A small click on a toy's main wheel must be kept pressed into its ratchet. Design the spring that does it.

Datum: the click's rivet where it leaves the wheel's face, z up. The click fills z = 0.05 to 0.85. Above it the rivet has a 2.5 mm step, and its head's underside lies at z = 1.75, so that gap is all the height you have over the rivet. The click's straight back runs along x = 1.35, from y = -1.9 to -4.4, and must be pushed toward -x. Nearer the rivet, the click's round boss stands out beyond that line, to a radius of 2.3 mm. The wheel, 0.8 mm thick, offers a 0.8 mm hole at (-4.0, 2.5); nothing may stick out behind it.

Keep at least 0.4 N on the click at y = -3.9. Each ratchet tooth swings it back 9 degrees, twelve times a turn of the key. One per toy, 16,000 a year.

Only 0.9 mm is free between click and rivet head. That rules out a leaf standing on edge, but a flat little torsion coil fits.

As fitted, 0.3 mm spring wire lies 440 degrees round the rivet's step, with 2.7 mm inside against 2.5. The model shows it so, with its peg against the click. Loose, it must be wound 460 degrees, or it would not press on the click at rest; it is then 3.0 x 440 / 460 - 0.3 = 2.57 mm inside, and still passes over the step. At 0.38 mm pitch it fills z = 0.9 to 1.66. One leg runs along the click and turns down beside its back at y = -3.9. The other turns down into the wheel's hole and ends 0.1 mm short of the far face. The pegs hold both legs in place with no further part, and their bends have 0.5 mm radius.

About 14 mm of wire works, so the rate is 82 / 14 = 5.9 N mm per radian. With 20 degrees of preload the click gets 2 N mm, or 0.5 N at the peg. At the top of a tooth the wire reaches some 1,100 MPa, which calls for spring steel.

The model, in CadQuery:

```python
"""Click spring. A torsion spring round the rivet, drawn as fitted; loose, it is wound 460 degrees.
z = 0 is the click's underside, 0.05 mm above the wheel's face."""

import math
import cadquery as cq

WHEEL_T = 0.8
RATCHET_T = 0.8
CLICK_WIRE = 0.3
CLICK_COIL_R = 1.5
CLICK_WRAP = 440
CLICK_PITCH = 0.38
CLICK_LEGS = (3.4, 3.9)
WIRE_BEND = 0.5


def sin(angle):
    return math.sin(math.radians(angle))


def cos(angle):
    return math.cos(math.radians(angle))


def radial(radius, angle):
    return cq.Vector(radius * cos(angle), radius * sin(angle), 0)


CLICK_WIRE_Z = RATCHET_T + CLICK_WIRE / 2 + 0.05
CLICK_RISE = CLICK_PITCH * CLICK_WRAP / 360
CLICK_PEGS = (0.4, CLICK_WIRE_Z + CLICK_RISE - WIRE_BEND + WHEEL_T - 0.05)  # beside the click, and into the main wheel

up = cq.Vector(0, 0, 1)
start = cq.Vector(CLICK_COIL_R, 0, CLICK_WIRE_Z)
end = radial(CLICK_COIL_R, CLICK_WRAP) + up * (CLICK_WIRE_Z + CLICK_RISE)

coil = cq.Wire.makeHelix(CLICK_PITCH, CLICK_RISE, CLICK_COIL_R, center=up * CLICK_WIRE_Z)
spring = (
    cq.Workplane(cq.Plane(start, normal=(0, 1, 0)))
    .circle(CLICK_WIRE / 2)
    .sweep(coil, isFrenet=True)
)

for root, along, length, peg in (
    (start, cq.Vector(0, -1, 0), CLICK_LEGS[0], CLICK_PEGS[0]),
    (end, radial(1, CLICK_WRAP + 90), CLICK_LEGS[1], CLICK_PEGS[1]),
):
    leg = (
        cq.Workplane(cq.Plane(root, along, along.cross(up)))
        .lineTo(length, 0)
        .tangentArcPoint((WIRE_BEND, -WIRE_BEND))
        .vLine(-peg)
    )
    spring = spring.union(
        cq.Workplane(cq.Plane(root, normal=along)).circle(CLICK_WIRE / 2).sweep(leg)
    )

result = spring
```
